Four upright spindles, turned together by a belt, raise the load plate of a delivery robot. Heights count from the underside of the belt pulley.

- Pulley: 0 to 20.2, bore 8, with an M4 set screw at 3.75.
- Bearings: two 608 (8 x 22 x 7), stacked from 27 to 41. They carry the load downward and must keep the spindle from lifting.
- Nut: bronze, Tr12x3, 16 mm of thread. Its lower end travels from 63 to 101, and 1.2 further at the stop.
- Above 121 a parked load may stand in the way.
- Load: 785 N on all four; allow for two of them carrying it all, 393 N each.
- The load must stay up with the motor off.
- 8,000 a year.

The nut fixes the thread. Tr12x3 has a lead angle of 5.2°. Greased steel on bronze, at a friction of 0.1, has a friction angle of 5.9° in this thread, so the load stays up without a brake, though with little to spare. I turn the spindle from C45 bar. The thread is cut first and the journal is then turned true to it.

The 8 mm journal runs from 0 to 41 and ends in a shoulder of the full 12 mm, which sets the load down on the upper bearing. A groove 6 mm across and 0.74 wide, just under the lower bearing, takes a clip against lifting. The clip (DIN 6799, size 6) is itself 0.7 thick, and in a groove of 0.7 it would have no play to go in. The further 0.04 lies at the lower edge, away from the bearing, so the groove runs from 26.26 to 27. The clip never carries the load.

Thread runs from 59 to the top at 118, which covers the nut's 38 mm of working travel and stays under 121. Below it a relief 6 mm long and 8.4 across lies just under the thread's 8.5 mm root, so the tool can run out. There the stress is 393 N / 55 mm² = 7 MPa. A 9 mm flat at the foot receives the pulley's set screw.

The model, in OpenSCAD:

```openscad
// Lift screw.

$fn = 96;
eps = 0.01;

DECK_TOP = 367;
SCREW_D = 12;
JOURNAL_D = 8;
FLAT_R = 3;
RELIEF_D = 8.4;
RELIEF_W = 6;
RELIEF_Z = 302;
PULLEY_Z = 249;
SCREW_TOP = DECK_TOP;
CLIP_GROOVE = 6;
CLIP_T = 0.7;
FLAT_L = 9;
GROOVE_W = CLIP_T + 0.04;  // play for the clip to go in, DIN 6799
BEARING_H = 7;
BEARING_Z = 276;

SCREW_L = SCREW_TOP - PULLEY_Z;
SHOULDER_Z = BEARING_Z + 2 * BEARING_H - PULLEY_Z;
THREAD_FROM = RELIEF_Z - PULLEY_Z;
GROOVE_Z = BEARING_Z - GROOVE_W - PULLEY_Z;

journal = JOURNAL_D / 2;
relief = RELIEF_D / 2;
thread = SCREW_D / 2;

// A solid of revolution about z from (radius, z) corners.
module turned(profile) {
    rotate_extrude() polygon(profile);
}

module screw() {
    difference() {
        turned([
            [0, 0], [journal - 0.5, 0], [journal, 0.5],
            [journal, GROOVE_Z], [CLIP_GROOVE / 2, GROOVE_Z],
            [CLIP_GROOVE / 2, GROOVE_Z + GROOVE_W], [journal, GROOVE_Z + GROOVE_W],
            [journal, SHOULDER_Z], [thread, SHOULDER_Z],
            [thread, THREAD_FROM], [relief, THREAD_FROM],
            [relief, THREAD_FROM + RELIEF_W], [thread, THREAD_FROM + RELIEF_W],
            [thread, SCREW_L - 1], [thread - 1, SCREW_L], [0, SCREW_L]
        ]);
        // for the pulley's set screw
        translate([-5, FLAT_R, -eps]) cube([10, 10, FLAT_L + eps]);
    }
}

screw();
```
